A toy dinosaur's left foot, three-toed, rolls forward on a small roller; a pawl stops it rolling back. Design the upper shell. A separate sole closes it.

Datum: floor, roller axis, foot's centreline.
- Leg: 5 mm ankle spigot, 16.5 behind and 23 up, with room for a tongue from 2.4 inside to 2 outside the centreline. The shin ends in a 13 mm radius about it. The foot turns ±7.5°; ribs in the leg stop it at 9°.
- Steering link: 2 mm pin, 5.7 behind and 3 above the ankle, up to 22 N
- Sole: top at 3.6, peg 2.2 mm across, 19.5 behind, to 7.6 high
- Axles of roller and pawl: 2.4 mm, 5 high, the pawl's 7.5 behind. They lie in open saddles of the sole, 3.4 to 4.9 each side, and must be kept down.
- Pawl spring: 2.1 mm across, of 0.15 mm wire, 4 long, standing on the pawl 4.5 behind, 2.1 inside, 7.7 high. The pawl's top runs level from there to its nose, 2.8 behind. The pawl may lift 20°.

300,000 a year; dropped from 850 mm.

Toes, ankle and roller cover come in one ABS moulding with 1.8 mm walls, open underneath. ABS shows the scales well and cements to the sole. The lower edge is 2 mm above the floor, which keeps the weight off it.

A tongue 4 mm thick reaches up into the leg, with a 5.2 mm bore for the spigot. Its stem is 8 mm wide. The link's 22 N at 6.4 mm gives 0.14 N m, about 3 MPa in the stem. A small arm on the tongue holds the link's pin in a 1.97 mm press hole. The instep is hollowed to 13.3 mm round the ankle, 0.3 clear of the shin.

Inside, two walls come down over the sole's saddles to 6.25 mm, just above the axles, and keep both in. A stepped post holds the pawl's spring. Its 1.65 mm tip enters the coil and also stops the pawl at 20°. A boss at the heel takes the sole's peg.

The part in build123d (millimetres):

```python
"""Left foot. x runs forward, y to the toy's left, z up from the floor. The roller's axis is at x -38.5, z 5, the foot's centreline at y 32.
The foot is drawn at y -32 and mirrored at the end."""

import math
from bisect import bisect
from itertools import accumulate
from build123d import *

def polar(centre, radius, angle):
    return centre[0] + radius * math.cos(math.radians(angle)), centre[1] + radius * math.sin(math.radians(angle))


def bearing(a, b):
    return math.degrees(math.atan2(b[1] - a[1], b[0] - a[0]))


WALL = 1.8
DRAFT = 1.0  # bosses and pegs
RIB_DRAFT = 0.6
PLAY = 0.2  # running fits
CEMENT = 0.1  # play of cemented pegs and slots
SIDES = {"right": -1, "left": 1}
ANKLE = {"right": (21, 28.5), "left": (-55, 23)}
ANKLE_R = {"right": 14, "left": 13}  # the ankle seam is an arc about the pivot
FOOT_Y, FOOT_Z = 32, 2  # the soles clear the floor so that the tyres grip
INSTEP = {"right": [(23, 10.2, 35, 3), (30, 10.8, 29, 2.8), (36, 11.6, 22, 2.6), (42, 12, 16, 2.6), (47, 11, 12.6, 2.6)],
          "left": [(-60, 10.2, 34, 3), (-52, 10.6, 27, 3), (-46, 11, 17.5, 3), (-41, 11.4, 13.6, 3.2), (-35, 10.4, 12.6, 3.2)]}
INSTEP_DOMES = (7, 5)
INSTEP_FOLDS = {"right": [(0.8, 2.8, [p]) for p in ((28.6, 15.6), (34.6, 18.5), (39.4, 15.2))],  # scales
                "left": [(-0.5, 1.8, [(x, 9), (x - 0.6, 3)]) for x in (-58, -52)]}  # folds of the heel
TOE_ROOT = {"right": 25, "left": -53}
TOES = {"right": [(48, 22.5, 15.5), (14, 36.5, 18), (-11, 38, 18)], "left": [(55, 20, 12), (16, 21, 11), (-21, 26, 16)]}
TOE_SCALE = {"right": 1, "left": 0.9}
TOE = [(-14, 6, 14, 2.5), (-10, 6.3, 13.2, 2.5), (-6, 7, 14.4, 2.5), (-2, 7.2, 15, 2.5)]  # measured from the claw
CLAW = [(0, 5.9, 13.2, 2.2), (0.3, 5.6, 12, 2.1), (0.6, 4.6, 9.2, 2), (0.8, 3.5, 6.8, 2), (0.92, 2.3, 4.9, 2)]  # at shares of its length
TOE_WRINKLES = [(3, 40, 3.8, 0.35)]
TOE_SCUTE, TOE_SCUTES = (1, 2.3, 3.4), (-3.2, -7.2, -11.2, -15.2)  # height, radius and half width of the scales on a toe; their places, from the claw
BOSS = 4.4
PEG = 2.2
PRESS_BORE = 1.97
PIVOT_D = 5
LINK_EYE = 4.2
ANKLE_CRANK, ANKLE_CRANK_LINE = {"right": 8.8, "left": 6.4}, {"right": 210, "left": 152}
ANKLE_TONGUE, ANKLE_GAP, ANKLE_STEM = (29.8, 33.8), 0.3, {"right": -72, "left": -90}
STEM_W = 8
SOLE_T, ROLLER_X, SOLE_PEG_X = 1.6, {"right": 39, "left": -38.5}, {"right": 23, "left": -58}
SOLE_PEG_TOP = FOOT_Z + SOLE_T + 4
TYRE_D = 10
RATCHET_R = (2.6, 3.4)
RATCHET_Y = (-3.2, -1)
AXLE_D = 2.4
AXLE_LUG = (3.4, 4.9)
PAWL_BACK = 7.5
PAWL_FLANK = 135
PAWL_LIFT = 20
PAWL_TIP, PAWL_NOSE = (polar((PAWL_BACK, 0), r, PAWL_FLANK + 1) for r in (RATCHET_R[0] + 0.03, RATCHET_R[1] + 0.5))  # from the pawl's axle
PAWL_SPRING_X, PAWL_SPRING_D, PAWL_WIRE, PAWL_SPRING_L = 3, 2.1, 0.15, 4


def along_x(rows, y=0):
    return [(x, y - half, mid, x, y + half, mid, x, y, crown, n, 0) for x, half, mid, crown, n in rows]


def eased(rows, step):
    """Sections at even steps, on curves that pass through the given ones and never overshoot them."""
    gaps = [sum(math.dist(a[k:k + 3], b[k:k + 3]) for k in (0, 3, 6)) / 3 for a, b in zip(rows, rows[1:])]
    rates = [[(v - u) / h for u, v in zip(a, b)] for a, b, h in zip(rows, rows[1:], gaps)]
    slopes = [rates[0], *([2 * p * q / (p + q) if p * q > 0 else 0 for p, q in zip(a, b)] for a, b in zip(rates, rates[1:])), rates[-1]]
    run = [0, *accumulate(gaps)]
    count, out = 6 * max(round(run[-1] / step / 6), 2) + 1, []
    for i in range(count + 1):
        s = i * run[-1] / count
        k = min(bisect(run, s), len(gaps)) - 1
        t, h = (s - run[k]) / gaps[k], gaps[k]
        out.append((s, [(1 + 2 * t) * (1 - t) ** 2 * a + t * (1 - t) ** 2 * h * p + t * t * (3 - 2 * t) * b + t * t * (t - 1) * h * q
                        for a, b, p, q in zip(rows[k], rows[k + 1], slopes[k], slopes[k + 1])]))
    return out


def corners(row):
    a, b, crown = (Vector(*row[k:k + 3]) for k in (0, 3, 6))
    return a, b, crown, (a + b) / 2


def inset(rows, wall):
    """The sections of the room that lies one wall inside."""
    out = []
    for k, row in enumerate(rows):
        *points, middle = corners(row)
        before, after = corners(rows[max(k - 1, 0)]), corners(rows[min(k + 1, len(rows) - 1)])
        ahead = (points[1] - points[0]).cross(points[2] - middle).normalized()
        moved = []
        for p, q, r in zip(points, before, after):
            inward = (middle - p).normalized()
            slope = (r - q).dot(inward) / (r - q).dot(ahead)
            moved += tuple(p + inward * (wall * min(math.hypot(1, slope), 1.8)))
        out.append((*moved, *row[9:]))
    return out


def closed(rows, depth, reach):
    """The sections with a dome of that depth after the last one, or with an open end drawn out by reach."""
    *points, middle = corners(rows[-1])
    ahead = (points[1] - points[0]).cross(points[2] - middle).normalized()
    ahead *= math.copysign(1, ahead.dot(middle - corners(rows[-2])[3]))
    steps = [(f, depth * math.sqrt(1 - f * f)) for f in (0.85, 0.68, 0.5, 0.3, 0.12)] if depth else [(1, reach)] * bool(reach)
    return rows + [(*(v for p in points for v in middle + (p - middle) * f + ahead * d), rows[-1][9], rows[-1][10] * f) for f, d in steps]


def arch(half, high, n, lean, count):
    """Evenly spaced (across, up) from an edge to the crown. n: 2 is an ellipse, 6 nearly square; the side leans in by the draft."""
    draft = min(math.tan(math.radians(lean)) * high, 0.5 * half)
    turns = [k * math.pi / 160 for k in range(81)]
    fine = [((half - draft * math.sin(t) ** (2 / n)) * max(math.cos(t), 0) ** (2 / n), high * math.sin(t) ** (2 / n)) for t in turns]
    run = [0, *accumulate(math.dist(a, b) for a, b in zip(fine, fine[1:]))]
    spots = [(min(bisect(run, s := run[-1] * k / count), 80) - 1, s) for k in range(count + 1)]
    return [tuple(a + (b - a) * (s - run[i]) / (run[i + 1] - run[i]) for a, b in zip(fine[i], fine[i + 1])) for i, s in spots]


def rounded(strokes):
    """The strokes with their corners rounded off."""
    for _ in range(2):
        strokes = [(height, radius, [line[0], *(tuple(u + (v - u) * t for u, v in zip(a, b)) for a, b in zip(line, line[1:]) for t in (0.25, 0.75)), line[-1]] if len(line) > 2 else line)
                   for height, radius, line in strokes]
    return [(height, radius, line, min(line)[0] - radius, max(line)[0] + radius) for height, radius, line in strokes]


def raised(strokes, p, q):
    """How far the strokes lift the skin at that place."""
    total = 0
    for height, radius, line, start, end in strokes:
        if start < p < end:
            near = radius
            for (a, b), (c, d) in zip(line, line[1:] or line):
                t = min(max(((p - a) * (c - a) + (q - b) * (d - b)) / ((c - a) ** 2 + (d - b) ** 2 or 1), 0), 1)
                near = min(near, math.hypot(p - a - t * (c - a), q - b - t * (d - b)))
            total += height * (1 - (near / radius) ** 2) ** 1.3
    return total


def creased(wrinkles, s, round_):
    """Depth of the wrinkles at s along the body; they wander and grow shallower in places as they run round it."""
    total = 0
    for start, end, pitch, depth in wrinkles:
        phase = (s + 0.3 * pitch * math.sin(round_ / 5 + s / 7)) / pitch
        strength = 0.7 + 0.3 * math.sin(round_ / 3.5 + 2.4 * phase)
        total += depth * strength * min(max(min(s - start, end - s) / pitch, 0), 1) * (0.5 + 0.5 * math.cos(2 * math.pi * phase)) ** 1.5
    return total


def sculpted(s, row, hand, lean, count, knobs, folds, wrinkles, slides):
    """One side of a section, from the edge to the crown, with its relief. Without slides, the skin under each lump is filled out to the draft."""
    a, b, crown, middle = corners(row)
    o, across, up = tuple(middle), tuple((b - a).normalized() * hand), tuple((crown - middle).normalized())
    plain, out = arch((b - a).length / 2, (crown - middle).length, row[9], lean, count), []
    for k, (u, v) in enumerate(plain):
        (u0, v0), (u1, v1) = plain[max(k - 1, 0)], plain[k + 1] if k < count else (-plain[-2][0], plain[-2][1])
        length = math.hypot(u1 - u0, v1 - v0)
        nu, nv, round_ = (v1 - v0) / length, (u0 - u1) / length, (count - k) * length / 2
        x, y, z = (o[i] + u * across[i] + v * up[i] for i in range(3))
        lift = raised(knobs, x, abs(y))
        swell = raised(folds, x, z + lift * up[2])
        if slides:
            out.append((u + swell * min(max(3 * u / plain[0][0] - 1.3, 0), 1), v + lift))
        else:
            swell = (swell - creased(wrinkles, s, round_)) * min(k / (0.15 * count), 1)
            out.append((u + swell * nu, v + swell * nv + lift))
    for k in range(count - 1, -1, -1) if not slides else ():
        out[k] = (max(out[k][0], out[k + 1][0] + 0.035 * abs(out[k + 1][1] - out[k][1]) + 0.002), out[k][1])
    return out


def skin(rows, wall=0, domes=(0, 0), past=0, step=2.5, count=10, lean=3, knobs=(), folds=(), wrinkles=(), slides=False):
    """A smooth solid through the sections; with wall, the room inside it. domes: depths that close its two ends; past: how far its sides run on beyond
    their edges; knobs: strokes seen from above; folds: strokes seen from the side; slides: the mould has side cores, so folds may overhang."""
    if wall:
        rows = inset([row for _, row in eased(rows, 4)], wall)
    for depth in domes:
        rows = closed(rows[::-1], depth and max(depth - wall, 1), 1 if wall else 0)
    wires, knobs, folds = [], rounded(knobs), rounded(folds)
    for s, row in eased(rows, step):
        a, b, crown, middle = corners(row)
        o, across, up = tuple(middle), tuple((b - a).normalized()), tuple((crown - middle).normalized())
        near, far = (sculpted(s, row, hand, lean, count, knobs, folds, wrinkles, slides) for hand in (-1, 1))
        skirt = [(0.035 * past * k / 3, -past * k / 3) for k in (3, 2, 1)] * bool(past)
        near, far = ([(side[0][0] + du, v) for du, v in skirt] + side for side in (near, far))
        outlines = [[(-u, v) for u, v in near] + far[-2::-1]]
        if row[10]:
            near, far = (arch(side[0][0], row[10], row[9], lean, count) for side in (near, far))
            outlines.append([(u, -v) for u, v in far] + [(-u, -v) for u, v in near[-2::-1]])
        edges = []
        for outline in outlines:
            poles = [tuple(o[i] + u * across[i] + v * up[i] for i in range(3)) for u, v in outline]
            edges.append(Edge.make_bspline(poles, [0] * 3 + list(range(len(poles) - 2)) + [len(poles) - 3] * 3, 3))
        wires.append(Wire(edges if row[10] else [*edges, Edge.make_line(poles[-1], poles[0])]))
    return Solid.make_loft(wires)


def foot_bodies(side, wall=0):
    """Instep, toes and claws of a foot; with wall, their rooms."""
    past = 1 + wall
    instep = along_x([(x, half, FOOT_Z, high, n) for x, half, high, n in INSTEP[side]], -FOOT_Y)
    bodies = [skin(instep, wall, INSTEP_DOMES, past, 1.6) if wall else skin(instep, 0, INSTEP_DOMES, past, 0.9, 28, folds=INSTEP_FOLDS[side])]
    for heading, knuckle, length in TOES[side]:
        toe = [(2, *TOE[0][1:])] + [(knuckle + s, *rest) for s, *rest in TOE]
        claw = [(knuckle + share * length, *rest) for share, *rest in CLAW]
        toe, claw, hidden = (along_x([(s, half, FOOT_Z, high * TOE_SCALE[side], n) for s, half, high, n in rows]) for rows in (toe, claw, [(knuckle - 4, *CLAW[0][1:])]))
        place = Pos(TOE_ROOT[side], -FOOT_Y) * Rot(Z=-heading)
        if wall:
            bodies.append(place * skin(toe[:-1] + claw[:3], wall, (0, 0.4 * length), past + 0.2, 1.6))
        else:
            scutes = [(*TOE_SCUTE[:2], [(knuckle + s, 0), (knuckle + s, TOE_SCUTE[2])]) for s in TOE_SCUTES]
            bodies += [place * skin(toe, 0, (0, 2.6), past + 0.2, 0.6, 14, knobs=scutes, wrinkles=TOE_WRINKLES), place * skin(hidden + claw, 0, (0, 0.08 * length), past + 0.4, 0.7)]
    return bodies


def at(place, y=0):
    return Vector(place[0], y, place[1])


def layer(y):
    """The sketch plane of the side view at y; a negative amount extrudes toward +y."""
    return Plane.XZ.offset(-y)


def post(root, tip, d, draft=DRAFT, lead=0):
    """A round boss, peg or core pin, d across at its tip; lead chamfers the tip."""
    way = Vector(tip) - Vector(root)
    if not draft:
        body = Solid.make_cylinder(d / 2, way.length, Plane(root, z_dir=way))
    else:
        body = Solid.make_cone(d / 2 + way.length * math.tan(math.radians(draft)), d / 2, way.length, Plane(root, z_dir=way))
    return body.chamfer(lead, None, body.edges().filter_by(GeomType.CIRCLE).sort_by(Axis(root, way))[-1:]) if lead else body


def upright(x, y, root, tip, d, draft=DRAFT, lead=0):
    """A post along z."""
    return post((x, y, root), (x, y, tip), d, draft, lead)


def rib(xs, ys, root, tip, draft=RIB_DRAFT):
    """A drafted block along z that covers xs by ys at its tip."""
    long, wide, high = abs(xs[1] - xs[0]), abs(ys[1] - ys[0]), abs(tip - root)
    grow = high * math.tan(math.radians(draft))
    wedge = Solid.make_wedge(long + 2 * grow, high, wide + 2 * grow, grow, grow, grow + long, grow + wide)
    return Pos(sum(xs) / 2, sum(ys) / 2, root) * Rot(X=math.copysign(90, tip - root)) * Pos(-long / 2 - grow, 0, -wide / 2 - grow) * wedge


def straight(places):
    return [[p] for p in places]


def side_wire(chains, y=0):
    """A closed outline in the side view: a curve through each chain of places, and a line from each chain to the next."""
    edges = []
    for chain, following in zip(chains, [*chains[1:], chains[0]]):
        points = [at(p, y) for p in chain]
        if len(points) > 1:
            edges.append(Edge.make_spline(points) if len(points) > 2 else Edge.make_line(*points))
        if chain[-1] != following[0]:
            edges.append(Edge.make_line(points[-1], at(following[0], y)))
    return Wire(edges)


def side_view(*chains, span=(-70, 70)):
    """All that lies inside that outline, from side to side."""
    return Solid.extrude(Face(side_wire(chains, span[0])), (0, span[1] - span[0], 0))


def handed(part, side):
    return part if side == "right" else mirror(part, Plane.XZ)


def ankle_barrel(side, radius, flare):
    """A barrel about the ankle axis that widens or narrows from the tongue outward, for draft."""
    middle, slope = -sum(ANKLE_TONGUE) / 2, 20 * math.tan(math.radians(flare))
    outline = side_wire(straight([(0, -20), (radius + slope, -20), (radius, 0), (radius + slope, 20), (0, 20)]))
    return Pos(at(ANKLE[side], middle)) * Rot(X=90) * Rot(Z=90) * Solid.revolve(Face(outline), 360, Axis.Z)


def link_eye(side):
    return polar(ANKLE[side], ANKLE_CRANK[side], ANKLE_CRANK_LINE[side])


def axle_lugs(side):
    """x and y spans of the two walls that carry roller and pawl."""
    return [((ROLLER_X[side] - PAWL_BACK - 3, ROLLER_X[side] + 3), [-FOOT_Y + s * y for y in AXLE_LUG]) for s in (-1, 1)]


AXLE_TOP = TYRE_D / 2 + AXLE_D / 2 + 0.05
side = "left"

floor = side_view(*straight([(-90, FOOT_Z), (100, FOOT_Z), (100, -10), (-90, -10)]), span=(-80, 0))
with BuildPart() as room:
    for body in foot_bodies(side, WALL):
        add(body)
    add(ankle_barrel(side, ANKLE_R[side] + ANKLE_GAP + WALL, 1), mode=Mode.SUBTRACT)
    add([rib(xs, ys, 30, AXLE_TOP) for xs, ys in axle_lugs(side)], mode=Mode.SUBTRACT)
    x, y, seat = ROLLER_X[side] - PAWL_BACK + PAWL_SPRING_X, -FOOT_Y - SIDES[side] * sum(RATCHET_Y) / 2, TYRE_D / 2 + PAWL_NOSE[1] + PAWL_SPRING_L
    stop = TYRE_D / 2 + polar((0, 0), math.hypot(*PAWL_NOSE), bearing((0, 0), PAWL_NOSE) + PAWL_LIFT)[1] + 0.02  # the spring's peg also stops the pawl
    add([upright(x, y, 30, seat, 3, 0.5), upright(x, y, seat + 1, stop, PAWL_SPRING_D - 2 * PAWL_WIRE - 0.15, 1, 0.25)], mode=Mode.SUBTRACT)
    add(upright(SOLE_PEG_X[side], -FOOT_Y, 20, FOOT_Z + SOLE_T, BOSS - 0.2, 0.5) - upright(SOLE_PEG_X[side], -FOOT_Y, 0, SOLE_PEG_TOP + 0.4, PEG + CEMENT - 0.04, 0.5), mode=Mode.SUBTRACT)
with BuildPart() as shell:
    for body in foot_bodies(side):
        add(body)
    add([floor, ankle_barrel(side, ANKLE_R[side] + ANKLE_GAP, 1)], mode=Mode.SUBTRACT)
    add(room.part, mode=Mode.SUBTRACT)
    with BuildSketch(layer(-ANKLE_TONGUE[0])):  # the tongue that reaches up into the leg
        with Locations(ANKLE[side]):
            Circle(4.8)
            Rectangle(ANKLE_R[side] + ANKLE_GAP + 0.5, STEM_W, rotation=ANKLE_STEM[side], align=(Align.MIN, Align.CENTER))
            SlotCenterPoint(polar((0, 0), ANKLE_CRANK[side] / 2, ANKLE_CRANK_LINE[side]), (0, 0), LINK_EYE + 0.4)
            Circle((PIVOT_D + PLAY) / 2, mode=Mode.SUBTRACT)
        with Locations(link_eye(side)):
            Circle(PRESS_BORE / 2, mode=Mode.SUBTRACT)
    extrude(amount=ANKLE_TONGUE[1] - ANKLE_TONGUE[0])

result = handed(shell.part, side)
```
